A robot's ankle is turned by a 5 mm pitch high-torque toothed belt, 15 mm wide, from a 28-tooth pulley that gives 18 N m at its peak; the wheel at the foot must deliver at least 30 N m over a swing of 45° each way. It is fixed to a hub in a ball bearing whose inner ring is 34.5 mm across and must be clamped by the wheel without touching the outer ring. From that ring's face, the belt's middle lies 12.5 mm out, the hub's nose stands out 3.5 mm at 29.9 mm diameter, and four 5 mm torque pins stand out 15.5 mm, alternating with four M4 threads on the same 20 mm circle; four wheels a year.

To reach 30 N m from 18, the wheel needs at least 28 × 30 / 18 = 47 teeth. I take 50, which gives 32 N m and a pitch diameter of 79.6 mm.

Printing in PA12 powder gives the tooth form without a cutter, and with the axis upright the teeth come out true. The toothed face is 16 mm wide for the 15 mm belt, with a flange on each side to keep it on.

A 34 mm boss reaches the bearing and presses on the inner ring only. A 30.1 mm counterbore takes the hub's nose. It is 4 mm deep: at 3.5 mm, just the nose's length, a print that comes out a tenth shallow would land on the nose and leave the ring loose.

The pins carry the torque: 32 / (4 × 0.010) = 800 N each. As the nose has 0.1 mm of play all round, they also take the belt's pull, 32 / 0.0398 = 800 N, or 200 N each. The worst-placed pin bears up to 1000 N, over the 11.5 mm of nylon that the counterbore leaves, or 17 MPa; printed PA12 yields at some 45 MPa. Their holes are reamed with the hub in place, so all four bear. They are printed at 4.5 mm, as holes printed at the finished 5 mm would leave the reamer nothing to cut. The M4 screws only clamp, through 4.5 mm holes, with their heads sunk 10 mm so that 8.5 mm of nylon is left under them. A shallow dish in the free face saves a little weight.

The part in build123d (millimetres):

```python
"""Foot pulley."""

import math
from build123d import *

M4_CLEAR = 4.5
PUSH = 0.2  # clearance of a push fit in a printed piece
LEAD_IN = 0.4


def circle_of(count, diameter, start=0):
    return [(diameter / 2 * math.cos(a := math.radians(start + 360 * k / count)), diameter / 2 * math.sin(a)) for k in range(count)]


CENTRE = [(0, 0)]
BELT_PITCH = 5
BELT_MID_W = 31
BELT_LAND = 0.57
FOOT_TEETH = 50
PULLEY_W = 21
HUB_L = 10.5
HUB_SCREWS, HUB_PILOT, HUB_NOSE, HUB_NOSE_D, HUB_GRIP = circle_of(4, 20), 8, 3.5, 29.9, 9
NOSE_ROOM = 0.5  # between nose and counterbore, so that the boss lands on the bearing's inner ring
HUB_PINS = circle_of(4, 20, 45)
HUB_PIN_D = 5
REAM_STOCK = 0.5  # the pins' holes are printed so much smaller, and reamed with the hub in place
FOOT_X = 109
FOOT_HALF = 51
ARCH_T = 4


def rod(d, z0, z1, at=CENTRE, on=Plane.XY, mode=Mode.ADD):
    with Locations(*[on * Pos(x, y, (z0 + z1) / 2) for x, y in at]):
        Cylinder(d / 2, abs(z1 - z0), mode=mode)


def holes(d, z0, z1, at=CENTRE, on=Plane.XY):
    rod(d, z0, z1, at, on, Mode.SUBTRACT)


def lead_in(d, z, way, at=CENTRE, on=Plane.XY):
    """Chamfers the mouth at z of holes that open toward way."""
    radii = (d / 2, d / 2 + LEAD_IN)[::way]
    with Locations(*[on * Pos(x, y, z - way * LEAD_IN / 2) for x, y in at]):
        Cone(*radii, LEAD_IN, mode=Mode.SUBTRACT)


def outline(corners, radius=0):
    """A sketch through the corners (x, y) or (x, y, their own radius)."""
    if sum(a[0] * b[1] - b[0] * a[1] for a, b in zip(corners, corners[1:] + corners[:1])) < 0:
        corners = corners[::-1]
    with BuildSketch() as sketch:
        Polygon(*[c[:2] for c in corners], align=None)
        for c in corners:
            if r := (c[2] if len(c) > 2 else radius):
                fillet(sketch.vertices().sort_by_distance((c[0], c[1], 0))[0], r)
    return sketch.sketch


def turned(profile, mode=Mode.ADD, arc=360):
    """Revolves the profile (radius, z) about z."""
    revolve(Plane.XZ * outline(profile), Axis.Z, arc, mode=mode)


def pitch_radius(teeth):
    return teeth * BELT_PITCH / (2 * math.pi)


def pulley(teeth, boss_d, height, dish_d, phase=0):
    """A flanged pulley for a 5MGT belt; z = 0 is its free face, and its first groove lies phase teeth from x."""
    tip, top = pitch_radius(teeth) - BELT_LAND, 2 * (BELT_MID_W - PULLEY_W) - 2
    root, flange = tip - 2.2, tip + 2.3
    with BuildSketch(Plane.XY.offset(2)) as wheel:
        Circle(tip)
        with PolarLocations(root + 3.4, teeth, phase * 360 / teeth):
            SlotOverall(6.8, 3.4, mode=Mode.SUBTRACT)
    turned([(0, 0), (flange - 0.5, 0), (flange, 0.5), (flange, 1.4), (tip, 2), (root - 0.5, 2), (root - 0.5, top), (tip, top), (flange, top + 0.6),
            (flange, top + 2), (boss_d / 2, top + 2), (boss_d / 2, height), (0, height)])
    extrude(wheel.sketch, top - 2)
    holes(2, 0, 1.5, circle_of(6, 2 * tip - 5, 30))
    holes(dish_d, 0, 1.5)


HUB_W = FOOT_X - FOOT_HALF - ARCH_T - HUB_L  # the inner face of the ankle hub's bearing

height = HUB_W - PULLEY_W
with BuildPart() as wheel:
    pulley(FOOT_TEETH, 34, height, 52, 0.5)
    holes(HUB_PILOT, 0, height)
    holes(HUB_NOSE_D + PUSH, height - HUB_NOSE - NOSE_ROOM, height)
    lead_in(HUB_NOSE_D + PUSH, height, 1)
    holes(M4_CLEAR, 0, height, HUB_SCREWS)
    holes(7.6, 0, height - HUB_NOSE - HUB_GRIP, HUB_SCREWS)
    holes(HUB_PIN_D - REAM_STOCK, 0, height, HUB_PINS)

result = wheel.part
```
